A 24 V signal cable has to cross a circuit board that is live at 560 V. This piece carries it and acts as its second insulation. Datum: board top, board centre line, front edge of the box; y runs rearwards.

- Cable: 3.6 across, running along y from a socket behind the board to a header in front of it.
- Live board: y 68 to 157. Solder joints and low parts stand up to 1.5 high under the cable's path.
- Fixing points: M3 threads under the board at (-24, 72) and (-24, 149).
- Room: x -21 to -12 beside the power plugs and a lid boss, and out to x = -29 at the fixing points; the earthed lid is 9.1 above the board.
- The cable, with its plug on, is laid in from above.
- Inside the box it may reach 85 °C; flame-retardant material is required.
- 3,000 a year.

The duct is a trough, open on top so that the cable drops in with its plug on. PBT-GF30 V0 insulates, stays stiff at 85 °C and does not feed a flame. Moulding forms trough, ears and feet in one shot.

It runs from y = 65 to 160, 3 mm past the live board's edge at each end. A trough that started at y = 68.5 would stop 0.5 mm short of the board's front edge at y = 68, and there the cable would cross the live board without its second insulation. The front end passes 0.7 mm beside a light pipe that hangs from the lid. The outside is 6.8 mm wide. The floor is 1.2 mm thick and the walls thin slightly towards the top, which leaves 4.4 mm for the 3.6 mm cable.

Two ears reach the fixing points, each on a foot 1.6 mm high that lifts the floor over the solder joints. With 7 mm of trough the top stands 8.6 above the board, 0.5 below the lid. The lid closes the trough, and the cable cannot climb out. Draft of 0.6° on the outside and in the trough lets the part leave the mould.

The model, in CadQuery:

```python
"""Cable duct. Carries the bus cable over the live side of the power board, as its second insulation; the lid closes it. Built from the underside of its floor."""

import cadquery as cq

CLEAR = {3: 3.4, 4: 4.5, 5: 5.5}
DRAFT_MOULD = 0.6
POST_D = 7
POWER_POSTS = [(side * 24, y) for side in (-1, 1) for y in (72, 149)]
DUCT_X, DUCT_RUN, DUCT_W, DUCT_H, DUCT_WALL, DUCT_FEET = -17.2, (65, 160), 6.8, 7, 1.2, 1.6  # runs 3 past the live board at each end
DUCT_SCREWS = POWER_POSTS[:2]

duct = (
    cq.Workplane("XY")
    .moveTo(DUCT_X, sum(DUCT_RUN) / 2)
    .rect(DUCT_W, DUCT_RUN[1] - DUCT_RUN[0])
    .extrude(DUCT_H, taper=DRAFT_MOULD)
)

lug_r = POST_D / 2 - 0.3
for x, y in DUCT_SCREWS:
    lug = (
        cq.Workplane("XY")
        .moveTo(x, y - lug_r)
        .lineTo(DUCT_X, y - lug_r)
        .lineTo(DUCT_X, y + lug_r)
        .lineTo(x, y + lug_r)
        .threePointArc((x - lug_r, y), (x, y - lug_r))
        .close()
        .extrude(DUCT_WALL, taper=DRAFT_MOULD)
    )
    duct = duct.union(lug)

trough = (
    cq.Sketch()
    .trapezoid(DUCT_W - 2 * DUCT_WALL, DUCT_H, 90 - DRAFT_MOULD, angle=180)
    .vertices("<Y")
    .fillet(0.6)
)
duct = duct.cut(
    cq.Workplane("XZ", origin=(DUCT_X, DUCT_RUN[0] - 1, DUCT_WALL + DUCT_H / 2))
    .placeSketch(trough)
    .extrude(DUCT_RUN[0] - DUCT_RUN[1] - 2)
)

for x, y in DUCT_SCREWS:
    duct = duct.union(
        cq.Workplane(
            obj=cq.Solid.makeCone(
                POST_D / 2 - 0.6, POST_D / 2 - 0.5, DUCT_FEET, cq.Vector(x, y, -DUCT_FEET)
            )
        )
    )
duct = duct.cut(
    cq.Workplane("XY")
    .pushPoints(DUCT_SCREWS)
    .circle(CLEAR[3] / 2)
    .extrude(DUCT_FEET, both=True)
)

result = duct
```
